Cover for the equipment box on a mower's left side. An oil cooler inside draws its air through it, past flying chaff. 150 a year, in the customer's sight.

Datum: the rear end wall's outer face, the box's inner edge and the deck's top. The two end walls' outer faces are 340 mm apart. Their flanges give seats 267.5 mm up and 213.5 mm out, with M6 nuts 18 mm in from each end: on top at 25 and 150 mm out, at the side at 115 and 247 mm up.

The cooler's core, 197 mm long and 190 high, lies 13.5 mm behind the cover's side, centred 136 mm forward and 161 mm up. A 184 mm fan pulls the air in. A 22 mm key switch goes in the side, 294 mm forward and 211 up. The moving track begins 247 mm out. Operators brush against it and lift it off by hand.

The end walls already close the box's ends, so the cover needs only a top and a side: one sheet with one bend. It is 1.5 mm DC01, which folds cleanly and looks smooth under paint.

The chaff screen is cut straight into the side, which saves a separate grille and its frame. It has 105 slots of 37 × 5 mm, in five columns over the core. They open about 189 cm², against 266 for the fan's circle. Narrow slots stop most chaff on the outside, where it can be brushed off. The 3 mm bars between them are short enough to stay stiff. The side runs down to 61 mm above the deck, to reach past the core's lower edge.

The 13.5 mm gap before the core is open below and to the box. Left so, it would let in chaff unscreened, through 27 cm² along the core's lower edge alone, a seventh of the slots' opening, and warm air from the box would come round too. So the cooler's designer is asked for a soft foam strip, 10 mm wide and 16 thick, stuck on the cooler's face so that it frames the slots and the cover presses on it. To make room for it, the slots stop 12.5 mm short of the core's top and bottom edges; one more row at each end would leave only 4.5. That hides a little of the core, but only 4% of the fan's circle. Stuck inside the cover, the strip would be pinched on the rear seat: the end wall's flange reaches 28 mm in, which leaves only 7.5 mm beside the slots. On the cooler, it merely tucks 2.5 mm behind that flange. The cover is lowered a little way out and then pushed in, so that it doesn't drag the foam off.

Eight 6.6 mm holes match the nuts, and one of 22.3 takes the key switch. All long edges and the slots' outer edges are brushed to a 0.3 mm break, for the hands that lift it.

The part in CadQuery (millimetres):

```python
"""Left cover, drawn in its place on the mower: x forward, y outward, z up. The brief's datum lies at (410, 125, 189)."""

import cadquery as cq

CLEAR = {4: 4.5, 6: 6.6, 8: 9, 10: 11, 12: 13}
EDGE_BREAK = 0.3  # brushed by hand onto the cut edges of the large outer plates, which no tumbler takes
COOLER_YZ = (325, 350)
COOLER = (267, 190, 45)
SCREEN, SCREEN_PITCH, SCREEN_COUNT = (37, 5), (41, 8), (5, 21)  # the plain border round it presses on the foam strip on the cooler's face
BOX_W = 215
BOX_TOP = 458
SCREEN_LOW = 250
BOX_T = 1.5
WALL_T = 2.5
BOX_XS, BOX_YS = ((432, 748), (410, 750)), (-195, 125)  # ends and inner edges: right, left
BOX_SCREW_X = 18
BOX_SIDE_ZS = (304, 436)
BOX_TOP_YS = (25, 150)
KEY_AT = (704, 400)
BEND_R = 6  # inner radius

(back, front), inner = BOX_XS[1], BOX_YS[1]
outer = inner + BOX_W
BOX_SCREW_XS = (back + BOX_SCREW_X, front - BOX_SCREW_X)
COOLER_X = back + WALL_T + COOLER[0] / 2

top = [(x, inner + y) for x in BOX_SCREW_XS for y in BOX_TOP_YS]
side = [(x, z) for x in BOX_SCREW_XS for z in BOX_SIDE_ZS]

# the bent sheet
cover = (
    cq.Workplane("YZ", origin=(back, 0, 0))
    .polyline([
        (outer, SCREEN_LOW),
        (outer, BOX_TOP),
        (inner, BOX_TOP),
        (inner, BOX_TOP - BOX_T),
        (outer - BOX_T, BOX_TOP - BOX_T),
        (outer - BOX_T, SCREEN_LOW),
    ])
    .close()
    .extrude(front - back)
    .edges("|X and >Y and >Z")
    .fillet(BEND_R + BOX_T)
    .edges(cq.selectors.NearestToPointSelector(((back + front) / 2, outer - BOX_T, BOX_TOP - BOX_T)))
    .fillet(BEND_R)
)

# the edges along both sides of the plate's outline
cover = (
    cover.faces("<X or >X or <Y or <Z")
    .edges()
    .filter(lambda edge: edge.Length() > BOX_T + EDGE_BREAK)
    .chamfer(EDGE_BREAK)
)

# the cooler draws fresh air through this chaff screen
screen = (
    cq.Workplane("XZ", origin=(COOLER_X, outer, COOLER_YZ[1]))
    .rarray(*SCREEN_PITCH, *SCREEN_COUNT)
    .slot2D(*SCREEN)
    .extrude(BOX_T)
)
screen_x, screen_z = (pitch * count / 2 for pitch, count in zip(SCREEN_PITCH, SCREEN_COUNT))
cover = (
    cover.cut(screen)
    .faces(">Y")
    .edges(cq.selectors.BoxSelector(
        (COOLER_X - screen_x, outer - 0.1, COOLER_YZ[1] - screen_z),
        (COOLER_X + screen_x, outer + 0.1, COOLER_YZ[1] + screen_z),
    ))
    .chamfer(EDGE_BREAK)
)

# screw holes and the key switch
top_holes = cq.Workplane("XY", origin=(0, 0, BOX_TOP)).pushPoints(top).circle(CLEAR[6] / 2).extrude(-BOX_T)
side_holes = cq.Workplane("XZ", origin=(0, outer, 0)).pushPoints(side).circle(CLEAR[6] / 2).extrude(BOX_T)
key_hole = cq.Workplane("XZ", origin=(0, outer, 0)).center(*KEY_AT).circle(22.3 / 2).extrude(BOX_T)

result = cover.cut(top_holes).cut(side_holes).cut(key_hole)
```
